A suction pool cleaner needs an inner frame that holds its removable drive at 44° to the floor and takes a 100 N pull along the drive's axis. Lengths run up that axis, which crosses the flat top of the foot flange at 55.4 mm. Four 2.9 mm screws with 9 mm washers hold there, 32 mm apart lengthwise and 64 mm across, centred 1 mm behind the crossing; the flange's opening round the frame must be covered.

The drive's 38 mm nose slides and turns at 50 to 52.5 mm, and its body widens to 51.7 mm at 238 mm. A bush with a 54.5 mm spigot, 2.5 mm long, sits in the mouth at 300 mm. A collar with a 60 mm thread of pitch 3 screws on below the mouth and clamps the outer body's 2.2 mm neck wall, whose top is at 274 mm. Pips inside the collar, at 275.4 mm and 29.4 mm from the axis, lock it against a lug on the frame. Air must escape from round the drive. Chlorinated water; 30,000 a year.

The pull runs from the collar's thread to the four screws, so I join them with one straight tube and a plate. ASA suits the wet, and injection moulding suits the volume. The wall is 2.2 mm, and 1.5 mm round the bush. Near the foot its section is about 357 mm², so 100 N gives 0.3 MPa.

Two side halves form the thread, a stop of 63.2 mm diameter for the body's neck, and the plate. The screw slots are open at the plate's edge, so they draw sideways too. The plate is 2.5 mm thick at the screws and laps the flange's opening.

Inside, a long core and a short one meet at a ring with a 38.6 mm bore, which leaves the nose 0.3 mm a side. The bore above it opens from 49.4 to 54.1 mm, which draws the core and clears the drive. A 54.8 mm recess takes the bush. A 4.3 mm hole in each side at 265 mm lets the air out, and a small lug below the thread clicks past pips in the collar.

The model, in build123d:

```python
"""Chassis. z runs up the drive's axis from the brief's zero; a station is a length along it."""

import math
from build123d import *

LEAN = 44
DATUM = (-35, 0, -1)  # station 0 in the floor's frame, where x runs to the rear
WALL = 2.2
DRAFT = math.tan(math.radians(1))
CORE_DRAFT = math.tan(math.radians(0.55))
FLANGE_SLOPE = math.tan(math.radians(6))  # of round faces that side halves form
ALONG = Vector(math.cos(math.radians(LEAN)), 0, math.sin(math.radians(LEAN)))
TUBE = Location(DATUM, (0, 90 - LEAN, 0))  # z is the station
SIDE = Location(Plane(DATUM, x_dir=ALONG, z_dir=(0, -1, 0)))  # station, up, left
FLOOR = TUBE.inverse()  # the floor's frame within TUBE
LEAD, THREAD_DEPTH, RIDGE = 3, 1, (1.9, 0.7)
FLANGE_TOP = 37.5
FLANGE_WALL = 2.5
EAR_X, EAR_Y, EAR_T, EAR_SCREW_PITCH = 6, 32, 2.5, 32
EAR_SCREWS = [(EAR_X + i * EAR_SCREW_PITCH / 2, j * EAR_Y) for i in (-1, 1) for j in (-1, 1)]
EAR_WASHER = (9, 0.8)  # diameter and thickness, captive on the screw
COVER_LAP = 2.5
SEAT, SEAT_T, SEAT_BORE_R = 50, 2.5, 19.3
CHASSIS_END, CHASSIS_BORE_R, STOP_R = 300, 27.1, 31.6
COLLAR_THREAD, COLLAR_THREAD_AT = 60, 278.8
AIR_HOLE_D, AIR_HOLE_AT = 4, (265, 17)  # station, up
CLICK_AT = 275.4
CLICK_ANGLE = -90
CLICK_R = (1.5, 0.9)
NECK_END = 274
SCREW_CLEAR = 3.5
BUSH_SEAT_R = 27.4
BUSH_SPIGOT = 2.5


def outline(points, plane=Plane.XZ):
    """A closed polygon; on Plane.XZ its points are radius and height."""
    return plane * Face(Wire.make_polygon([(x, y, 0) for x, y in points]))


def both_hands(solids):
    return [*solids, *(solid.mirror(Plane.XZ) for solid in solids)]


def moved_in(points, by):
    """A closed outline, each side moved inward."""
    ring = [Vector(*p) for p in points]
    hand = math.copysign(1, sum(a.cross(b).Z for a, b in zip(ring, ring[1:] + ring[:1])))
    inward = [Vector(0, 0, hand).cross(b - a).normalized() for a, b in zip(ring, ring[1:] + ring[:1])]
    return [tuple(p + (m + n) * (by / (1 + m.dot(n))))[:2] for p, m, n in zip(ring, inward[-1:] + inward[:-1], inward)]


def tapered(points, low, high, draft=DRAFT, plane=Plane.XY):
    """A polygon raised from low to high, narrowing by the draft."""
    ends = [outline(p, plane.offset(z)).outer_wire() for p, z in ((points, low), (moved_in(points, abs(high - low) * draft), high))]
    return Solid.make_loft(ends, ruled=True)


def oblong(x, y, length, width):
    return [(x + i * length / 2, y + j * width / 2) for i, j in ((-1, -1), (1, -1), (1, 1), (-1, 1))]


def pin(x, y, radius, low, high, draft=CORE_DRAFT):
    """A round post along z, narrowing by the draft from low to high."""
    return Solid.make_cone(radius, radius - abs(high - low) * draft, abs(high - low), Plane((x, y, low), z_dir=(0, 0, high - low)))


def below(z):
    return Solid.make_box(700, 700, 100, Plane((-300, -300, z - 100)))


def ridge(root, crest, low, turns):
    """The turns of a right-hand thread's ridge from radius root to radius crest, whose middle starts at height low."""
    foot = root + math.copysign(0.4, root - crest)
    section = outline([(-foot, -RIDGE[0] / 2), (-root, -RIDGE[0] / 2), (-crest, -RIDGE[1] / 2), (-crest, RIDGE[1] / 2),
                       (-root, RIDGE[0] / 2), (-foot, RIDGE[0] / 2)])
    turn = Solid.sweep(section, Rot(Z=180) * Wire([Edge.make_helix(LEAD, LEAD, crest)]), is_frenet=True)
    return [Pos(Z=low + k * LEAD) * turn for k in range(turns)]


def outside_thread(diameter, low):
    return ridge(diameter / 2 - THREAD_DEPTH - 0.1, diameter / 2 - 0.1, low, 3)


def chassis_r(station):
    """The outside of the chassis tube."""
    return CHASSIS_BORE_R + WALL - (CHASSIS_END - station) * CORE_DRAFT


def chassis_section(z):
    """Where the chassis tube passes the height z: the x of its middle, its half length and its half width."""
    station = (z - DATUM[2]) / ALONG.Z
    half, lean = chassis_r(station) / ALONG.Z, CORE_DRAFT * ALONG.X / ALONG.Z
    return DATUM[0] + station * ALONG.X + half * lean, half, chassis_r(station)


def neck_stop(radius):
    """The cone on which the body's neck bears on the chassis."""
    return radius, NECK_END - WALL - (radius - chassis_r(NECK_END)) * FLANGE_SLOPE


def chassis_plate():
    """The plate that lies on the foot flange and shuts its opening, with an ear for two screws at each side; in the floor's frame."""
    middle, length, width = chassis_section(FLANGE_TOP - FLANGE_WALL / 2)
    thick, reach = EAR_T + EAR_Y * CORE_DRAFT, EAR_Y + EAR_WASHER[0] / 2
    with BuildPart() as plate:
        with BuildSketch(Plane.XY.offset(FLANGE_TOP)):
            with Locations((middle, 0)):
                Ellipse(length + FLANGE_WALL / 2 + COVER_LAP, width + COVER_LAP)
            with Locations((EAR_X, 0)):
                Trapezoid(EAR_SCREW_PITCH + EAR_WASHER[0] + 3, reach, 89, align=(Align.CENTER, Align.MIN))
            for x, y in EAR_SCREWS[1::2]:
                with Locations((x, y - SCREW_CLEAR / 2)):
                    Trapezoid(SCREW_CLEAR + 0.2, EAR_WASHER[0], 89, rotation=180, align=(Align.CENTER, Align.MAX), mode=Mode.SUBTRACT)
        extrude(amount=thick)
        add(tapered(oblong(middle, FLANGE_TOP, 3 * length, 2 * thick), 0, -reach - 1, CORE_DRAFT, Plane.XZ), mode=Mode.INTERSECT)
        mirror(about=Plane.XZ)
    return plate.part


def air_holes():
    """The holes through both sides of the chassis tube, along the pull of its mould."""
    return both_hands([FLOOR * SIDE * pin(*AIR_HOLE_AT, AIR_HOLE_D / 2, CHASSIS_BORE_R / 2, STOP_R, -DRAFT)])


def chassis_tube():
    """The tube within the body that holds the drive."""
    bore = lambda s: chassis_r(s) - WALL
    root, under_stop = COLLAR_THREAD / 2 - THREAD_DEPTH - 0.05, NECK_END - 2 * WALL - 0.5
    recess = CHASSIS_END - BUSH_SPIGOT - 0.8
    with BuildPart() as chassis:
        revolve(outline([(0, 15), (chassis_r(15) - 0.1, 15), (chassis_r(SEAT + 20), SEAT + 20), (chassis_r(under_stop), under_stop),
                         (STOP_R, under_stop + 0.4), neck_stop(STOP_R), neck_stop(root), (root, CHASSIS_END - 0.3),
                         (root - 0.3, CHASSIS_END), (0, CHASSIS_END)]), Axis.Z)
        add(outside_thread(COLLAR_THREAD, COLLAR_THREAD_AT))
        with PolarLocations(root - 0.65, 1, CLICK_ANGLE + 2.8), Locations(Pos(Z=CLICK_AT)):
            Cylinder(CLICK_R[0], 1.6)
        add(FLOOR * chassis_plate())
        add(below(SEAT) & FLOOR * below(FLANGE_TOP - FLANGE_WALL), mode=Mode.SUBTRACT)
        # the opening at the foot, the seat of the drive's nose, the bore, and the seat of the bush
        revolve(outline([(0, 10), (bore(SEAT) + 0.7, 10), (bore(SEAT), SEAT), (SEAT_BORE_R, SEAT), (SEAT_BORE_R, SEAT + SEAT_T - 0.5),
                         (SEAT_BORE_R + 0.5, SEAT + SEAT_T), (bore(SEAT + SEAT_T), SEAT + SEAT_T), (bore(recess), recess),
                         (BUSH_SEAT_R, recess + 0.3), (BUSH_SEAT_R + 0.03, CHASSIS_END), (0, CHASSIS_END)]), Axis.Z, mode=Mode.SUBTRACT)
    return chassis.part


with BuildPart() as chassis:
    add(chassis_tube())
    add(air_holes(), mode=Mode.SUBTRACT)

result = chassis.part
```
